A robot's waist reducer is driven through its middle, and a fixed cable tube 45 mm across runs up that same middle. Please design the rotating member between the two. Heights are from the underside of its lower bearing.

- Two 6811 bearings, 55 x 72 x 9 mm, at 0 to 9 and 52 to 61.
- It drives three gears of 37 teeth, module 1.25, 20 degrees, whose axes stand 61.25 mm out. Their teeth lie at 11 to 21.
- It is driven by a wheel 14 mm wide with a 62.00 mm bore, at 36 to 50, fitted from above.

Torque is 14 N m rated and 37 at peak, reversing, at up to 1,200 rpm in grease. Play between the teeth shows up at the tool, so keep it small. We build 400 a year.

The centre distance fixes the teeth: 2 x 61.25 / 1.25 - 37 = 61. They run from 10.5 to 22 mm, a little past their mates at both ends.

The tube needs room to stay clear, so the bore is 48 mm, 1.5 mm off it all round. That leaves only 3.5 mm of wall under the 55 mm journals. A key for the wheel would cut into a thin sleeve, so I use a press fit: the seat is 62.04 mm. At about 25 MPa it holds 0.12 x 25 x π x 62 x 14 x 31 = 254 N m, nearly seven times the peak. The press squeezes the journal beside it slightly, so that one is ground 0.01 mm larger.

The wheel stops against a 70 mm shoulder. That is below the teeth's 73.1 mm root, so the hob runs out freely.

The piece is turned and hobbed from 16MnCr5 and case-hardened for the reversing teeth. Journals, seat and flanks are then ground, with each tooth left only 0.025 mm thin.

The model, in build123d:

```python
"""Centre gear. Its z is measured up from the robot's floor, so the underside of the lower bearing is at z = 212."""

import math
from collections import namedtuple
from build123d import *

Steps = namedtuple("Steps", "outside inside cone", defaults=[(), None])  # a turned piece: (diameter, from, to) for each step; the corner that leads into a seal or a bore, as (z, off the diameter, long)
Gear = namedtuple("Gear", "module teeth start end ground", defaults=[True])


def polar(radius, angle, centre=(0, 0)):
    return (centre[0] + radius * math.cos(math.radians(angle)), centre[1] + radius * math.sin(math.radians(angle)))


LEAD = 0.5  # lead-in chamfer of seats, bores and shaft ends
BACKLASH, GROUND_BACKLASH = 0.06, 0.02  # times the module, off each gear's tooth as hobbed, and as ground
TUBE_D = 45
WHEEL_GEAR = Gear(2, 82, 248, 262)
SUN_GEAR = Gear(1.25, 61, 222.5, 234)
WHEEL_SEAT, WHEEL_PRESS = 62, 0.04  # the wheel is pressed onto the centre gear
JOURNAL_CLOSURE = 0.01  # the wheel closes the thin journal beside it, which is ground larger by as much
THIN_BEARING, THIN_BEARING_Z = (55, 72, 9), (212, 264)  # 6811


def tip_circle(gear):
    return gear.module * (gear.teeth + 2)


JOURNALS = [(z, z + THIN_BEARING[2]) for z in THIN_BEARING_Z]
CENTRE_GEAR = Steps([(THIN_BEARING[0], *JOURNALS[0]), (60, JOURNALS[0][1], SUN_GEAR.start), (tip_circle(SUN_GEAR), *SUN_GEAR[2:4]), (70, SUN_GEAR.end, WHEEL_GEAR.start), (WHEEL_SEAT + WHEEL_PRESS, *WHEEL_GEAR[2:4]),
                     (60, WHEEL_GEAR.end, JOURNALS[1][0]), (THIN_BEARING[0] + JOURNAL_CLOSURE, *JOURNALS[1])], [(TUBE_D + 3, JOURNALS[0][0], JOURNALS[1][1])])


def outline(*corners):
    """A closed sketch through corners (x, y), or (x, y, radius) where they are rounded."""
    with BuildSketch() as sketch:
        Polygon(*[corner[:2] for corner in corners], align=None)
        for x, y, *radius in corners:
            if radius:
                fillet(sketch.vertices().sort_by_distance((x, y, 0))[0], radius[0])
    return sketch.sketch


def slab(sketch, plane, start, end, mode=Mode.ADD, taper=0):
    """Extrudes a sketch from one level of a plane to another."""
    extrude(plane.offset(start) * sketch, amount=end - start, taper=taper, mode=mode)


def contour(steps, inside=False, cone=None):
    """The (diameter, z) corners of a row of turned steps, with a chamfer on each outer corner that has room for one, and the lead-in `cone`."""
    way, points = (1 if inside else -1), []
    for k, (d, start, end) in enumerate(steps):
        for z, j, inward in ((start, k - 1, 1), (end, k + 1, -1)):
            step = way * (steps[j][0] - d) if j in range(len(steps)) else d
            off, long = cone[1:] if cone and z == cone[0] and step > 0 else (2 * LEAD, LEAD) if step > 3 * LEAD else (0, 0)
            points += [(d + way * off, z), (d, z + inward * long)][::inward]
    return [point for before, point in zip([None, *points], points) if not before or math.dist(before, point) > 0.001]


def bore_contour(steps):
    """The bore's corners; the floor of a blind bore is square."""
    points = contour(steps.inside, True)
    if steps.inside[-1][2] < steps.outside[-1][2]:
        points[-2:] = [(steps.inside[-1][0], steps.inside[-1][2])]
    if steps.inside[0][1] > steps.outside[0][1]:
        points[:2] = [steps.inside[0][:2]]
    return points


def turn(steps):
    """Revolves a turned piece, and its bore, into the part that is being built."""
    for points, mode in ((contour(steps.outside, cone=steps.cone), Mode.ADD), (steps.inside and bore_contour(steps), Mode.SUBTRACT)):
        if points:
            revolve(Plane.XZ * outline((0, points[0][1]), *[(d / 2, z) for d, z in points], (0, points[-1][1])), Axis.Z, mode=mode)


def backlash(gear):
    return gear.module * (GROUND_BACKLASH if gear.ground else BACKLASH)


def teeth(gear):
    """An involute spur gear of 20 degrees, with a tooth on +x."""
    m, step, angle = gear.module, 360 / gear.teeth, math.radians(20)
    pitch = m * gear.teeth / 2
    base, root, tip = pitch * math.cos(angle), pitch - 1.25 * m, pitch + m
    foot = max(base, root + 0.4 * m)

    def half(r):
        roll = math.acos(base / r)
        return math.degrees((math.pi / 2 * m - backlash(gear)) / (2 * pitch) + math.tan(angle) - angle - math.tan(roll) + roll)

    rising, falling = ([polar(r, side * half(r)) for r in (foot, (foot + tip) / 2, tip)] for side in (-1, 1))
    with BuildLine(mode=Mode.PRIVATE) as tooth:
        ThreePointArc(*rising)
        Line(rising[2], falling[2])
        ThreePointArc(*falling[::-1])
        ThreePointArc(falling[0], polar(root, step / 2), polar(foot, step - half(foot)))
    with BuildSketch() as sketch:
        make_face([edge.rotate(Axis.Z, k * step) for k in range(gear.teeth) for edge in tooth.edges()])
    return sketch.sketch


def hob(gear):
    with BuildSketch() as gaps:
        Circle(gear.module * (gear.teeth + 4) / 2)
        add(teeth(gear), mode=Mode.SUBTRACT)
    slab(gaps.sketch, Plane.XY, gear.start, gear.end, Mode.SUBTRACT)


with BuildPart() as gear:
    turn(CENTRE_GEAR)
    hob(SUN_GEAR)

result = gear.part
```
